- Covers the root of a drone's arm and leads the eye and the airflow from a 43 mm body stub down to the 35 mm arm tube.
- Datum: the joint face, outward positive. The tube starts at 4.5 mm, and a 49 mm locking ring ends at 4 mm; when unscrewed, that ring pushes on this part.
- Two M2.5 × 8 button-head screws, one from each side at 17 mm, pass through this part and the tube into a fitting inside. Their tips must not enter its 27 mm wire bore.
- The part is bonded to the tube, and glue may fill any taper.
- Outdoor use, painted white. 720 a year for several years.

Screw length fixes the height of the heads. The sleeve is 43 mm across at the screws, to match the stub. Heads on that skin would sit 21.5 mm from the axis, and an 8 mm screw would end exactly at the 27 mm bore. But a screw sold as 8 mm may measure 8.29 mm, and its tip would then stand 0.29 mm inside the wire bore, against the wires. At the screws the glue gap is 0.57 mm a side, so a screw tightened on wet glue can also pull the sleeve over and carry its tip that much further in, 0.86 mm in all; a 0.5 mm washer under the head wouldn't make up for it. So each head sits on a moulded flat, 6 mm wide, that stands 1 mm out from the skin. The longest tip then stops 0.71 mm short of the bore, and still 0.14 mm short with the sleeve pulled right over.

The flats cost thread: an 8 mm screw keeps 1.8 mm, or four turns, in the fitting's 2.8 mm wall. On a sleeve pulled right over, the shortest screw, 7.71 mm, would keep only 0.9 mm on the far side. The two screws are therefore tightened by turns, a little at a time, so that the sleeve stays near the middle.

From 22 mm on, the outside curves down to 37.4 mm at 56 mm, where the wall is only 1 mm and the step down to the tube 1.2 mm. At the root the wall is about 3.4 mm, and 4.4 mm under the screw heads. A small bead, 44.8 mm across, faces the locking ring and takes its push.

At 720 a year a simple two-part tool pays, and ABS moulds and paints well. The bore opens by 0.55° toward the root, from 35.4 to 36.4 mm, so the core draws out along the axis; glue fills the difference. The flats run on to the root face, so that the outside draws along the axis too. The 2.9 mm screw holes are drilled afterwards, which saves side cores.

CAD program (CadQuery, mm):

```python
"""Root sleeve."""

import math
import cadquery as cq

M25_CLEAR = 2.9
GLUE = 0.4  # on the diameter, at the bore's narrow end
STUB_D = 43
NECK_L = 4.5
ROOT_SCREW_Z = 17
HEAD_FLAT, HEAD_RISE = 6, 1  # flats under the screw heads keep the longest tip out of the wire bore, even with the sleeve pulled over
SLEEVE_STRAIGHT, SLEEVE_END, SLEEVE_TIP_D, SLEEVE_DRAFT = 22, 56, 37.4, 0.55
TUBE_D = 35


def sleeve_form():
    """The flare at the arm's root, as moulded."""
    lean, bore = math.tan(math.radians(SLEEVE_DRAFT)), (TUBE_D + GLUE) / 2
    mouth, lip = bore + lean * (SLEEVE_END - NECK_L), STUB_D / 2 + 0.9

    def outside(z):
        return STUB_D / 2 + lean * (ROOT_SCREW_Z - z), z

    flare = (
        cq.Workplane("XZ")
        .moveTo(SLEEVE_TIP_D / 2, SLEEVE_END)
        .lineTo(bore, SLEEVE_END)
        .lineTo(mouth, NECK_L)
        .lineTo(lip, NECK_L)
        .lineTo(lip - 0.1, NECK_L + 1.5)
        .lineTo(*outside(NECK_L + 2.5))
        .lineTo(*outside(SLEEVE_STRAIGHT))
        .spline([(SLEEVE_TIP_D / 2, SLEEVE_END)], tangents=[(-lean, 1), (-0.05, 1)], includeCurrent=True)
        .close()
        .revolve(360, (0, 0), (0, 1))
    )
    flats = (
        cq.Workplane("XY", origin=(0, 0, NECK_L))
        .pushPoints([(0, -STUB_D / 2), (0, STUB_D / 2)])
        .box(HEAD_FLAT, 2 * HEAD_RISE, ROOT_SCREW_Z + HEAD_FLAT / 2 - NECK_L, centered=(True, True, False))
    )
    return flare.union(flats)


screw_holes = (
    cq.Workplane("XZ", origin=(0, 0, ROOT_SCREW_Z))
    .circle(M25_CLEAR / 2)
    .extrude((STUB_D + 2 * HEAD_RISE + 1) / 2, both=True)
)

result = sleeve_form().cut(screw_holes)
```
